Hollow motor shaft for a robot's elbow joint: 3,030 rpm, 1.5 Nm, 4.5 Nm peak. Positions are in mm from the shaft's gear end.

Outside:
- 0–12: wave generator, bore 34 H7, pressed on
- 24–28: lip seal for 35, grease on the gear side
- 30–37 and 70–77: ball bearings 35 x 47 x 7, inner rings 38.8 outside
- 45–63: motor rotor, bore 42, bonded
- 79–85.3: brake pack under 118 N of spring force. Its washers have 34 holes with flats 32.92 apart and must turn with the shaft; a star between them slips on the shaft
- 88.3–91: encoder cup, bore 33.85, over the shaft's end

Inside, a 20 mm axle turns on its own. It needs a lip seal (26 outside, 4 wide) at the gear end and a bearing (27 outside, 4 wide) at the other.

We build 2,000 a year.

Everything sits on one axis, so the shaft is turned from steel tube, 91 mm long, and its seats are ground in one clamping. Torque is small; fits and the seal decide. The seal lip runs at π × 0.035 × 3,030 / 60 = 5.6 m/s, so the material is C45, whose track can be induction hardened.

The diameters rise toward a 44 mm collar, which locates the rotor. Front bearing, seal and wave generator come on from the gear end, the rest from the other. The bearings stop at 38 mm shoulders, which stay under their inner rings' 38.8 mm.

Behind the rear bearing's 35 mm seat the shaft drops to 33.87 mm. This step carries the brake pack. Two flats 32.8 mm apart drive its washers, and a circlip groove 1.6 mm wide holds the spring down. The encoder cup grips the round parts at the end.

The 24 mm bore clears the axle by 2 mm all round, with a 26 mm pocket for the seal and a 27 mm one for the bearing.

CAD program (CadQuery, mm):

```python
"""Elbow motor shaft. Its gear end lies at z = 7, so each z is 7 more than the brief's position."""

import math
import cadquery as cq

LEAD_IN = 0.5
GLUE_GAP = 0.06
BEARING_FIT = 0.01
BEARING_W = 7
AXLE_BEARING_W, AXLE_SEAL_WALL = 4, 3
SPACER_L = 5
ENCODER_CHIP = 0.9
ENCODER_AIR = 0.5
ENCODER_ROOF = 1.1
ENCODER_SHIM = 0.5
ENCODER_GAP = ENCODER_CHIP + ENCODER_AIR
CIRCLIP_PLAY = 0.1

# Shaft, brake, encoders and board: one set serves the robot's three arm joints
shaft = 35
shaft_bore = 24
hub_fit = 0.05  # the top of r6, in the wave generator's H7 bore
axle = 20
axle_bearing = 27
axle_seal_w = 4
star_t = 2.5
washer_t = 1
facing = 0.5
spring = (0.55, 1.3, 0.8)  # thickness, free and fitted height
circlip = (32.3, 1.5, 3.8)  # DIN 471: groove, thickness, radial width
plate_t = 5

hub = shaft - 1  # bores of wave generator and star
axle_seal = axle + 2 * AXLE_SEAL_WALL
encoder_seat = hub - 0.15  # the star runs on the same ground diameter
encoder_seat_r = encoder_seat / 2 + BEARING_FIT
flats = hub - 1.2

# The elbow joint: z along its axis from the housing's front face
flange_t = 6
gear_t = 34
spline_t = 10
carrier_t = 5
stack = 18
winding = 6
rotor_bore = 42
brake_springs = 1

brim_z = flange_t + gear_t
race_z = flange_t + spline_t + 1
carrier_z = brim_z + carrier_t
front_bearing_z = carrier_z - BEARING_W - 1
axle_seal_z = flange_t + 1 + LEAD_IN + axle_seal_w
stack_z = carrier_z + 1 + winding
rear_bearing_z = stack_z + stack + winding + 1
hub_z = rear_bearing_z + BEARING_W + 1.5
clutch_z = hub_z + 0.5
star_z = clutch_z + washer_t + facing
spring_z = star_z + star_t + facing + washer_t
circlip_z = spring_z + spring[2] + (brake_springs - 1) * spring[0]
post_z = star_z + star_t + 1
board_z = post_z + plate_t + SPACER_L
shaft_top = board_z - ENCODER_GAP - ENCODER_ROOF - ENCODER_SHIM


def chamfered(corners):
    """Corners (r, z) or (r, z, chamfer) as points (r, z)."""
    points = []
    for before, corner, after in zip(corners[-1:] + corners[:-1], corners, corners[1:] + corners[:1]):
        r, z, size = (*corner, 0)[:3]
        for other in (before, after) if size else ():
            share = size / math.dist(other[:2], (r, z))
            points.append((r + (other[0] - r) * share, z + (other[1] - z) * share))
        if not size:
            points.append((r, z))
    return points


foot = flange_t + 1
hub_r, seat, shoulder = (hub + hub_fit) / 2, (shaft + BEARING_FIT) / 2, shaft / 2 + 1.5
rotor, collar, front = (rotor_bore - GLUE_GAP) / 2, rotor_bore / 2 + 1, front_bearing_z + BEARING_W
pocket = (axle_bearing - BEARING_FIT) / 2
shaft_profile = [
    (axle_seal / 2, foot, 0.4), (hub_r, foot, LEAD_IN), (hub_r, race_z + 2), (seat, race_z + 3), (seat, front), (shoulder, front),
    (shoulder, stack_z - 2), (collar, stack_z - 2), (collar, stack_z), (rotor, stack_z), (rotor, stack_z + stack + 1, LEAD_IN),
    (shoulder, stack_z + stack + 1), (shoulder, rear_bearing_z), (seat, rear_bearing_z), (seat, clutch_z), (encoder_seat_r, clutch_z),
    (encoder_seat_r, shaft_top, 0.3), (pocket, shaft_top, 0.3), (pocket, shaft_top - AXLE_BEARING_W),
    (shaft_bore / 2, shaft_top - AXLE_BEARING_W), (shaft_bore / 2, axle_seal_z), (axle_seal / 2, axle_seal_z),
]

piece = cq.Workplane("XZ").polyline(chamfered(shaft_profile)).close().revolve(360, (0, 0, 0), (0, 1, 0))

groove, width, _ = circlip
circlip_groove = (
    cq.Workplane("XY", origin=(0, 0, circlip_z - CIRCLIP_PLAY))
    .circle(hub / 2)
    .circle(groove / 2)
    .extrude(width + CIRCLIP_PLAY)
)

# two flats drive the brake's washers
flat_cuts = (
    cq.Workplane("XY", origin=(0, 0, clutch_z))
    .pushPoints([(0, side * (flats / 2 + 1)) for side in (-1, 1)])
    .rect(hub, 2)
    .extrude(shaft_top - clutch_z)
)

result = piece.cut(circlip_groove).cut(flat_cuts)
```
